One bar has to do three jobs in a toy construction figure: lower face bar, upper face bar and sword grip. Take the bar's centre as datum, x along it and y across, in mm.

Requirements:
- Lower face bar: M3 screws to the cheeks at (±35, 5) and to the neck posts at (±5, 0).
- Upper face bar: M3 screws to the cheeks at (±35, -5) and to the eyebrow posts at (±15, -5).
- Sword grip: M3 screws to the shoulder disc at (-35, ±5), to the cross guard at (-15, ±5) and to the blade at (-5, 0) and (35, 0).
- It must work either way up, and other models fix parts at its exact centre.
- An eye's round body passes 9.2 mm from the long centre line. Its front flange overlaps the bar, 2.2 mm in front of the cheeks that the bar lies on.
- As upper face bar it takes a 20 N push square to its face at mid-length, held only by the cheek screws.
- Number needed: 60,000 a year.

Overlaying the three jobs gives columns at ±5, ±15 and ±35 and rows at -5, 0 and 5. Filling in ±25 completes the 10 mm grid, and a column at 0 gives the centre fixing. The result is 27 holes of 3.2 mm, symmetrical both ways, so the bar cannot be fitted wrongly.

A 4 mm margin beyond the outer holes makes it 78 × 18 mm. Its long edge then lies 9 mm from the centre line, 0.2 mm clear of the eye's body. A thickness of 2 mm leaves the same gap under the eye's flange, so the bar cannot be made thicker.

The push bends it by 20 × 70 / 4 = 350 N mm. Through a column of three holes only 8.4 mm of width is left, so at 2 mm thick the stress is 350 / 5.6 = 62 MPa. That is too much for common moulded plastics such as ABS, and easy for FR4 laminate. The bar is drilled and routed from panel, with 1 mm corners.

The model, in FreeCAD:

```python
"""Middle frame."""

import FreeCAD as App
import Part
from FreeCAD import Vector

GRID = 10
HOLE = 3.2
MARGIN = 4
PLATE = 2
CORNER = 1
COLUMNS = (-35, -25, -15, -5, 0, 5, 15, 25, 35)
MIDDLE_HOLES = [(x, y) for x in COLUMNS for y in (-GRID / 2, 0, GRID / 2)]


def frame_outline(holes):
    """Middle and size of a frame that reaches one margin past its holes."""
    xs, ys = zip(*holes)
    return ((min(xs) + max(xs)) / 2, (min(ys) + max(ys)) / 2), (max(xs) - min(xs) + 2 * MARGIN, max(ys) - min(ys) + 2 * MARGIN)


holes = MIDDLE_HOLES

middle, size = frame_outline(holes)
corner = Vector(middle[0] - size[0] / 2, middle[1] - size[1] / 2, 0)
frame = Part.makeBox(size[0], size[1], PLATE, corner)
upright = [e for e in frame.Edges if e.BoundBox.ZLength > PLATE / 2]
frame = frame.makeFillet(CORNER, upright)
frame = frame.cut([Part.makeCylinder(HOLE / 2, PLATE + 2, Vector(x, y, -1)) for x, y in holes])

result = frame
Part.show(result)
```
